A push-pull rod joins a crank to the rear of a robot's forearm, with its two pivots 1050 mm apart; it carries 50 kN in steady work and 127 kN at the drive's peak, both ways. Each pivot has a sealed double-row roller bearing, Ø84 outside and 54 wide, and runs between lugs 64 mm apart. At one end of the travel a drum of Ø330 stands beside the rod over its full thickness, with the drum's axis 169 mm in front of the line through the pivots and 362 mm above the lower one, and a rib of the crank comes within 31 mm of that line, in front of it and 115 mm above the lower pivot; the rod works in the open, in dust and splashes, and 400 are wanted a year.

A straight bar 104 mm wide would reach to 117 mm from the drum's axis and so cut 48 mm into the drum. The rod must bow backwards. At the drum its front edge lies 39 mm behind the pivot line, which leaves 43 mm of air. The crank's rib comes nearer: the front edge slopes back from the lower eye on, and passes the rib with 10 mm to spare.

The bow costs bending: 50 kN × 98 mm on a section about 113 × 48 gives 50 MPa, and the pull adds 9. At the peak that grows to some 150 MPa. Ductile iron stands this, and a sand casting gives the curve for nothing. The parting line runs along the middle of the thickness, with 2° of draft to both sides.

The eyes are Ø114 and 56 wide, so 4 mm stay free at each lug, and the wall round the bearing is 15 mm. Their bores are 0.08 mm under size, because only the press fit holds the bearings. Two small bosses on the side have M8 threads.

The model, in CadQuery:

```python
"""Link. X points forward and Z up from the lower pivot's axis; the middle of the thickness lies at Y = 97."""

import math
import cadquery as cq

PITCH = 1.25
TAP_DRILL = 6.8
TIGHT = 0.08
LEAD_IN = 1  # chamfer at the mouth of a milled seat

ARM_LENGTH = 1050
BEARING_OUTSIDE = 84
LINK_MID = 97
LINK_EYE = 56
LINK_EYE_D = 114
LINK_BAR = 48
LINK_OUTLINE = [(-54, 0), (-145, 288), (-157, 425), (-50, ARM_LENGTH), (52, ARM_LENGTH), (-42, 400), (-37, 326), (52, 0)]
LINK_BOSSES = [(-126, 305), (-131, 372)]
BOSS_TOP = LINK_MID + LINK_BAR / 2 + 2
THREAD = 8
THREAD_DEPTH = 14

# Bar: one drafted half with its far edges rounded, mirrored about the middle
outline = (
    cq.Sketch()
    .polygon([*LINK_OUTLINE, LINK_OUTLINE[0]])
    .vertices(cq.selectors.BoxSelector((-160, 280, -1), (-140, 430, 1)))
    .fillet(200)
    .reset()
    .vertices(cq.selectors.BoxSelector((-45, 320, -1), (-35, 405, 1)))
    .fillet(150)
    .reset()
)
half = (
    cq.Workplane("XZ", origin=(0, LINK_MID, 0))
    .placeSketch(outline)
    .extrude(LINK_BAR / 2, taper=2)
    .faces("<Y")
    .edges()
    .fillet(7)
)
link = half.union(half.mirror("XZ", (0, LINK_MID, 0)))

# Eyes, with a fillet where they meet the bar
for z, low, high in ((0, 2, 70), (ARM_LENGTH, ARM_LENGTH - 70, ARM_LENGTH - 2)):
    eye = (
        cq.Workplane("XY", origin=(0, 0, z))
        .polyline([
            (0, LINK_MID - LINK_EYE / 2),
            (LINK_EYE_D / 2 - 1, LINK_MID - LINK_EYE / 2),
            (LINK_EYE_D / 2, LINK_MID),
            (LINK_EYE_D / 2 - 1, LINK_MID + LINK_EYE / 2),
            (0, LINK_MID + LINK_EYE / 2),
        ])
        .close()
        .revolve(360, (0, 0, 0), (0, 1, 0))
    )
    joint = cq.selectors.BoxSelector(
        (-70, LINK_MID - LINK_BAR / 2 - 2, low),
        (70, LINK_MID + LINK_BAR / 2 + 2, high),
        boundingbox=True,
    )
    link = link.union(eye).edges(joint).fillet(2.5)

# Bosses
for x, z in LINK_BOSSES:
    boss = (
        cq.Workplane("XY", origin=(x, 0, z))
        .polyline([
            (0, BOSS_TOP - 6),
            (13, BOSS_TOP - 6),
            (13 - 6 * math.tan(math.radians(10)), BOSS_TOP),
            (0, BOSS_TOP),
        ])
        .close()
        .revolve(360, (0, 0, 0), (0, 1, 0))
    )
    link = link.union(boss)

# Bearing seats
seats = (
    cq.Workplane("XZ", origin=(0, LINK_MID + LINK_EYE / 2, 0))
    .pushPoints([(0, 0), (0, ARM_LENGTH)])
    .circle((BEARING_OUTSIDE - TIGHT) / 2)
    .extrude(LINK_EYE)
)
link = link.cut(seats).faces(">Y").edges(cq.selectors.RadiusNthSelector(0)).chamfer(LEAD_IN)

# Tapped holes, drilled three pitches deeper; threads stand plain at their major diameter
for d, depth in ((THREAD, THREAD_DEPTH), (TAP_DRILL, THREAD_DEPTH + math.ceil(3 * PITCH))):
    holes = (
        cq.Workplane("XZ", origin=(0, BOSS_TOP, 0))
        .pushPoints(LINK_BOSSES)
        .circle(d / 2)
        .extrude(depth)
    )
    link = link.cut(holes)

result = link
```
